This lever turns the push of a connecting rod into the beat of a robot's wing and holds that wing's spar; one design should serve left and right, turned about the vertical, and twenty are needed a year. From the hinge axis, a 5 mm wrist pin lies 13 mm inboard, raised 5 degrees when the spar is level, and the spar points outboard at mid-width in a glass-fibre sleeve 4 mm in diameter that runs from 7.5 to 35.5 mm, with wing cloth from 36 mm. The hinge is a 6 mm pin with two bushes, 7 mm outside with 0.5 mm flanges, in a space 16 mm wide, of which the rods fill the middle 3.2 mm to either side at the wrist; the wing's moment is 1.65 N m, reversing in fresh or sea water, and the wing must come off with a hand tool.

The socket, hub and arm lie at different depths, so I mill the lever from solid 6061-T6, then tumble and anodise it.

The hub is 11 mm in diameter and 14.9 mm wide. With two 0.5 mm flanges it fills 15.9 of the 16 mm and keeps 0.1 mm of end play. The arm sits at one end of the hub and is 4.2 mm thick, which leaves the middle free for the rods. Turned about the vertical, the same piece puts its arm at the other end for the opposite wing. At 13 mm the wrist carries 1.65 / 0.013 = 127 N. The arm tapers from the hub to a 9 mm eye round the pressed wrist pin.

The spar's socket is 7 mm across, bored 4.05 mm and 20 mm deep for the sleeve. A 0.8 mm saw slit opens its underside, and one M2 screw through an ear below closes it. The slit has the run-out of a 32 mm saw, because a 20 mm saw can't cut it: at the ear it is 7.2 mm deep, and 10 - 7.2 = 2.8 mm from the saw's axis to the ear is too little for an arbor and its flange. The 32 mm saw leaves 16 - 7.2 = 8.8 mm, and its cut stops 1.8 mm short of the hub. Loosening that screw frees the spar, and no hole weakens the carbon.

The model, in build123d:

```python
"""Rocker. Spar socket along +X, with a slit clamp; the arm reaches inward along -X. Z is the hinge axis, from mid-width, and Y points up."""

import math
from build123d import *

SHOULDER_BUSH = (6, 7, 4.5, 11, 0.5)
ROD_BUSH = (5, 6, 3)
ROCKER_ARM = 13
DIHEDRAL = 5
ROCKER_W, ROCKER_HUB, ROCKER_ARM_T, ARM_EYE = 14.9, 11, 4.2, 9
SOCKET_W, SOCKET_END, SOCKET_DEPTH, SOCKET_D = 7, 27, 20, 4.05
CLAMP_AT, CLAMP_EAR, ROCKER_R = (23.5, -4.4), [(15, -3.5), (20.5, -7.2), (27, -7.2)], 2.5
SLIT, SLIT_SAW, SLIT_AT = 0.8, 32, (17, -16)  # the saw's axis stops here, low enough for its arbor to clear the ear
EDGE = 0.3
ABOVE = (Align.CENTER, Align.CENTER, Align.MIN)


def bearing_of(a, b):
    return math.degrees(math.atan2(b[1] - a[1], b[0] - a[0]))


def polar(origin, radius, angle):
    return origin[0] + radius * math.cos(math.radians(angle)), origin[1] + radius * math.sin(math.radians(angle))


PIN_D = ROD_BUSH[0]


def lever(a, diameter_a, b, diameter_b):
    """Two circles and the tangents between them."""
    way, lean = bearing_of(a, b), math.degrees(math.acos((diameter_a - diameter_b) / 2 / math.dist(a, b)))
    with BuildSketch() as outline:
        for centre, diameter in ((a, diameter_a), (b, diameter_b)):
            with Locations(centre):
                Circle(diameter / 2)
        Polygon(polar(a, diameter_a / 2, way - lean), polar(b, diameter_b / 2, way - lean), polar(b, diameter_b / 2, way + lean), polar(a, diameter_a / 2, way + lean), align=None)
    return outline.sketch


WRIST_AT = polar((0, 0), ROCKER_ARM, 180 - DIHEDRAL)


def rocker_socket_outline():
    with BuildSketch() as outline:
        Circle(ROCKER_HUB / 2)
        Polygon((0, -SOCKET_W / 2), *CLAMP_EAR, (SOCKET_END, SOCKET_W / 2), (0, SOCKET_W / 2), align=None)
        fillet([v for v in outline.vertices() if v.X > 0 and (v.X < SOCKET_END - 1 or v.Y < 0)], ROCKER_R)
    return outline.sketch


with BuildPart() as rocker:
    extrude(rocker_socket_outline(), SOCKET_W / 2, both=True)
    Cylinder(ROCKER_HUB / 2, ROCKER_W)
    extrude(Pos(0, 0, ROCKER_W / 2) * lever((0, 0), ROCKER_HUB, WRIST_AT, ARM_EYE), ROCKER_ARM_T, dir=(0, 0, -1))
    with Locations((0, 0, ROCKER_W / 2), Pos(0, 0, -ROCKER_W / 2) * Rot(180, 0, 0)):
        CounterSinkHole(SHOULDER_BUSH[1] / 2, SHOULDER_BUSH[1] / 2 + EDGE, counter_sink_angle=90)
    with Locations((*WRIST_AT, ROCKER_W / 2)):
        CounterSinkHole(PIN_D / 2, PIN_D / 2 + EDGE, counter_sink_angle=90)
    with Locations(Pos(SOCKET_END, 0) * Rot(0, 90, 0)):
        CounterSinkHole(SOCKET_D / 2, SOCKET_D / 2 + EDGE, SOCKET_DEPTH, 90)
    with Locations(CLAMP_AT):
        Hole(1)  # M2
        Cylinder(1.1, SOCKET_W, align=ABOVE, mode=Mode.SUBTRACT)
    with BuildSketch():
        SlotCenterPoint((SOCKET_END + SLIT_SAW, SLIT_AT[1]), SLIT_AT, SLIT_SAW)
    extrude(amount=SLIT / 2, both=True, mode=Mode.SUBTRACT)

result = rocker.part
```
